- Closes the motor room of a robot's wrist joint; carries the shaft's rear bearing, brake solenoid and drive board.
- Datum: its seat in the housing; heights run toward the board.
- Housing: 62 mm room with three lugs of 3.1 mm radius at 28.5 mm (0°, 120°, 240°); 50 mm bore below the seat; M2.5 threads at 28 mm radius (75°, 195°, 315°).
- Bearing: 26 × 5 mm, from −2.5 to +2.5 mm, with a wave spring of 80 N and 1.2 mm height behind it.
- Motor coils: 32 mm bore, ending at −2.3 mm; their leads rise at 282°.
- Board standoffs: M2.5, 26.5 mm radius, at 92°, 212°, 332°.
- Solenoid at 165°: 8 mm guide, 4.5 mm deep in the plate, at 25 mm radius; two M2 screws 25.2 mm out, 8.2 mm to each side.
- Heat bridge at 282°: two M2 screws 26.3 mm out, 8.8 mm to each side.
- It takes heat from the board.
- 1,200 a year.

The bearing must run true to the stator's bore, so one piece holds both fits: a 50 mm pilot, 2 mm long, and the 26 mm bearing seat bored concentric with it.

The plate is milled from 6061-T6, which leads the board's heat into the housing and takes the small threads directly. It is 5 mm thick, enough for the solenoid's guide.

The bearing and spring need more depth than that, so a boss 31 mm across reaches down inside the coils, with 0.5 mm of air round it and a 2.5 mm wall. Above the spring a lip 1.3 mm thick takes its 80 N.

The outline follows the room and its three lugs with 0.3 mm of play. An open slot 6.5 mm wide at 282° lets the motor's leads up to the board without threading them through a hole.

CAD program (CadQuery, mm):

```python
"""Wrist rear plate. Its seat in the housing is at z = 34, and z rises toward the board."""

import math
import cadquery as cq


def sin(degrees):
    return math.sin(math.radians(degrees))


def cos(degrees):
    return math.cos(math.radians(degrees))


class Shaft:
    """A hollow motor shaft with its ball bearings; radii."""

    def __init__(self, bearing_r):
        self.bearing_r = bearing_r


class Module:
    """One joint size. z runs from the housing's output face to the cap, x to the branch; radii."""

    def __init__(self, r, lug_circle, cap_m, stator, rotor, shaft):
        self.r = r
        self.lug_circle = lug_circle
        self.cap_m = cap_m
        self.stator = stator
        self.rotor = rotor
        self.shaft = shaft


SLIM = Shaft(bearing_r=13)
WRIST = Module(r=34, lug_circle=28.5, cap_m=2.5, stator=25, rotor=14.5, shaft=SLIM)
SLIP = 0.02  # play on the radius of a pilot, taken off the shaft
CLEAR = {2: 2.4, 2.5: 2.9, 3: 3.4, 4: 4.5, 5: 5.5, 6: 6.6}
PLATE_PILOT_Z = 32
SEAT_Z = 34
PLATE_Z = 39
SPRING_Z = 37.7
BOSS_Z = 29.5
ROOM_IN = 3
LUG_BLEND = 8.5
PLATE_M = 2.5
PLATE_SCREWS = (75, 195, 315)
PLATE_PLAY, LEAD_SLOT_W, LEAD_SLOT_IN, SLOT_R = 0.3, 6.5, 6, 25.5
PIN_CIRCLE = 25
SOLENOID_AT = 165
GUIDE_D = 8
FOOT_SCREW = (25.2, 8.2)
FOOT_M = 2
PILLAR_M = 2.5
PILLAR_CIRCLE = 26.5
PILLARS = (92, 212, 332)
MOTOR_AT = 282
SINK_SCREW = (26.3, 8.8)


def polar(r, angle):
    return cq.Vector(r * cos(angle), r * sin(angle), 0)


def circle_of(r, angles):
    """Places on a circle."""
    return [polar(r, a) for a in angles]


def section(points):
    """The half section of a round piece."""
    return cq.Workplane("XZ").polyline(points).close()


def room_r(j):
    return j.r - ROOM_IN


def lug_r(j):
    return j.cap_m + 0.6


def lobed(j, z, inset=0):
    """The room behind the motor: a circle with three lugs blended into it."""
    outer, reach = room_r(j) - inset, room_r(j) - LUG_BLEND
    half = math.degrees(math.acos((reach**2 + j.lug_circle**2 - (LUG_BLEND + lug_r(j)) ** 2) / (2 * reach * j.lug_circle)))
    start = polar(outer, -half)
    outline = cq.Workplane("XY", origin=(0, 0, z)).moveTo(start.x, start.y)
    for at in (0, 120, 240):
        tip, centres = polar(j.lug_circle, at), [polar(reach, at + way * half) for way in (-1, 1)]
        roots = [tip + (c - tip).normalized() * (lug_r(j) + inset) for c in centres]
        outline = (
            outline.radiusArc(roots[0], inset - LUG_BLEND)
            .threePointArc(polar(j.lug_circle - lug_r(j) - inset, at), roots[1])
            .radiusArc(polar(outer, at + half), inset - LUG_BLEND)
            .threePointArc(polar(outer, at + 60), polar(outer, at + 120 - half))
        )
    return outline.close()


def pair_of(screw, angle=0):
    """Two screws, one to each side of a radius."""
    return [polar(screw[0], angle) + polar(side * screw[1], angle + 90) for side in (-1, 1)]


def foot_screws():
    """Those of the solenoid, then those of the heat bridge."""
    return pair_of(FOOT_SCREW, SOLENOID_AT) + pair_of(SINK_SCREW, MOTOR_AT)


def plate_bores(j):
    s = j.shaft
    return [(0, BOSS_Z), (s.bearing_r + 0.3, BOSS_Z), (s.bearing_r, BOSS_Z + 0.3), (s.bearing_r, SPRING_Z), (s.bearing_r - 2.5, SPRING_Z), (s.bearing_r - 2.5, PLATE_Z), (0, PLATE_Z)]


def plate_boss_r(j):
    return min(j.shaft.bearing_r + 3, j.rotor + 1)


def rear_plate(j):
    """Carries the rear bearing, the brake's solenoid, the heat bridge and the board."""
    pilot_r = j.stator - SLIP
    boss = section([
        (0, BOSS_Z), (plate_boss_r(j), BOSS_Z), (plate_boss_r(j), PLATE_PILOT_Z),
        (pilot_r - 0.3, PLATE_PILOT_Z), (pilot_r, PLATE_PILOT_Z + 0.3), (pilot_r, SEAT_Z), (0, SEAT_Z),
    ]).revolve()
    slot_in = min(j.stator - LEAD_SLOT_IN, SLOT_R)
    return (
        lobed(j, SEAT_Z, PLATE_PLAY)
        .extrude(PLATE_Z - SEAT_Z)
        .union(boss)
        .cut(section(plate_bores(j)).revolve())
        .faces(">Z")
        .workplane(origin=(0, 0, PLATE_Z))
        # the slot for the motor's leads
        .pushPoints([polar(slot_in + 12, MOTOR_AT)])
        .slot2D(24, LEAD_SLOT_W, MOTOR_AT)
        .cutBlind(PLATE_PILOT_Z - PLATE_Z)
        .pushPoints(circle_of(j.lug_circle - 0.5, PLATE_SCREWS))
        .hole(CLEAR[PLATE_M])
        .pushPoints(circle_of(PILLAR_CIRCLE, PILLARS))
        .hole(PILLAR_M)
        .pushPoints(foot_screws())
        .hole(FOOT_M)
        .pushPoints([polar(PIN_CIRCLE, SOLENOID_AT)])
        .hole(GUIDE_D)
    )


result = rear_plate(WRIST)
```
